Cables pass through the hollow reducer that rolls a robot's forearm, and they need a smooth tube that also keeps the gear grease off them. Measure back from the reducer's output face. The output has a socket 50 mm across and 6 mm deep, and a plate with a 28 mm hole closes over it. The narrowest point on the way is a 32 mm hole in a gear that turns much faster. A lip seal for a 30 mm shaft sits in the housing from 80 to 87 mm, with its lip at about 82 mm; the tube has to enter it blind. The bundle is 10 mm thick and twists half a turn each way, at up to 250 degrees a second. Make 200 a year.

The seal fixes the outside at 30 mm, which clears the fast gear by 1 mm all round. A 23 mm bore leaves 3.5 mm of wall and gives the 10 mm bundle room to twist.

It is one turned piece of C45, 89 mm long. A head 6 mm thick presses into the output's socket with 0.08 mm of interference. Only seal friction acts on it, and the plate traps it as well.

The far end is a cone of about 20 degrees, from 26.4 to 30 mm over 5 mm, because nobody can see the lip during assembly and a square edge would cut it. The full diameter starts at 84 mm, so the lip runs on the cylinder. That track is finish-turned. Both mouths of the bore are flared so the wires never rub on an edge.

CAD program (build123d, mm):

```python
"""Roll guide."""

from collections import namedtuple
from build123d import *

DOWN = (Align.CENTER, Align.CENTER, Align.MAX)
CUT = Mode.SUBTRACT
FLOOR = Location()  # the guide's own frame: z is its axis, 0 on the output's face and negative back toward the seal
LEAD_IN = 0.5
PRESS = 0.02
CLEARANCE = {3: 3.4, 4: 4.5, 5: 5.5, 6: 6.6, 8: 9, 10: 11}
WASHER = {4: (4.3, 8, 0.5), 5: (5.3, 10, 1), 6: (6.4, 17, 3), 8: (8.4, 16, 1.6)}  # 300 HV, on slots and where screws bear on cast aluminium or laminate: bore, outside, thick
Reducer = namedtuple("Reducer", "flange thick circle m body depth high out out_circle out_count out_m shaft bore hub hub_circle hub_m hub_depth")
ROLL_UNIT = Reducer(147, 11, 132, 5, 115, 32.5, 25, 97, 72, 12, 5, 44, 36, 54, 45, 4, 39.5)
SOCKET_DEPTH = 6
SOCKET_STEP = 6
Tube = namedtuple("Tube", "outside inside seal")  # cable guide in a hollow reducer, and its lip seal
ROLL_TUBE = Tube(30, 23, 42)
SEAL_CONE = (1.8, 5)
ROLL_FACE, ROLL_WALL = 110, 44


def spin(points, seat=FLOOR, mode=Mode.ADD):
    """Revolves a half section (radius, z) about the seat's z."""
    revolve(seat * Face(Wire.make_polygon([(r, 0, z) for r, z in points])), Axis(seat), mode=mode)


def holes(seat, spots, d, depth, above=0):
    with Locations(*[seat * Pos(x, y, above) for x, y in spots]):
        Cylinder(d / 2, depth + above, align=DOWN, mode=CUT)


def head_seat(bolts):
    return WASHER[bolts.m][1] + 1 if bolts.washer else {3: 6, 4: 7.5, 5: 10, 6: 11, 8: 15, 10: 18}[bolts.m]


def cleared(bolts, sunk=0, through=None):
    """Clearance holes, with seats for the heads sunk so deep."""
    under_head = bolts.seat * Pos(0, 0, bolts.grip)
    holes(under_head, bolts.spots, CLEARANCE[bolts.m], (through or bolts.grip) + 0.5, 0.5)
    if sunk:
        holes(under_head, bolts.spots, head_seat(bolts), 0, sunk)


Turned = namedtuple("Turned", "outside inside")  # (radius, z) points, both rising in z


def stepped(z, *steps, way=1):
    """A profile of (diameter, end) steps from z, with every outer corner chamfered; way -1 is a bore."""
    points = []
    for k, (d, end) in enumerate(steps):
        lead = [min(LEAD_IN, way * (d - steps[n][0]) / 2) if 0 <= n < len(steps) else LEAD_IN for n in (k - 1, k + 1)]
        points += [(d / 2 - way * lead[0], z), (d / 2, z + lead[0])] if lead[0] > 0.1 and d else [(d / 2, z)]
        points += [(d / 2, end - lead[1]), (d / 2 - way * lead[1], end)] if lead[1] > 0.1 and d else [(d / 2, end)]
        z = end
    return list(dict.fromkeys(points))


def blank(shape):
    spin(shape.outside + shape.inside[::-1])


def tube_blank(tube, unit, below):
    """Its nose enters the seal on a cone. Both mouths are flared, so that the harness meets no edge."""
    low, r, (rise, cone) = 2 - below - unit.high, tube.inside / 2, SEAL_CONE
    nose = [(tube.outside / 2 - rise, low), (tube.outside / 2, low + cone)]
    shank = stepped(low, (tube.outside, -SOCKET_DEPTH), (unit.shaft + SOCKET_STEP + 4 * PRESS, 0))[2:]
    return Turned(nose + shank, [(r + 0.9, low), (r + 0.3, low + 1), (r, low + 4), (r, -5), (r + 0.5, -1.5), (r + 1.5, 0)])


ROLL_GUIDE = tube_blank(ROLL_TUBE, ROLL_UNIT, ROLL_FACE - ROLL_WALL)
shape = ROLL_GUIDE
bolts = None
sunk = 0

with BuildPart() as part:
    blank(shape)
    if bolts:
        cleared(bolts._replace(seat=FLOOR), sunk)

result = part.part
```
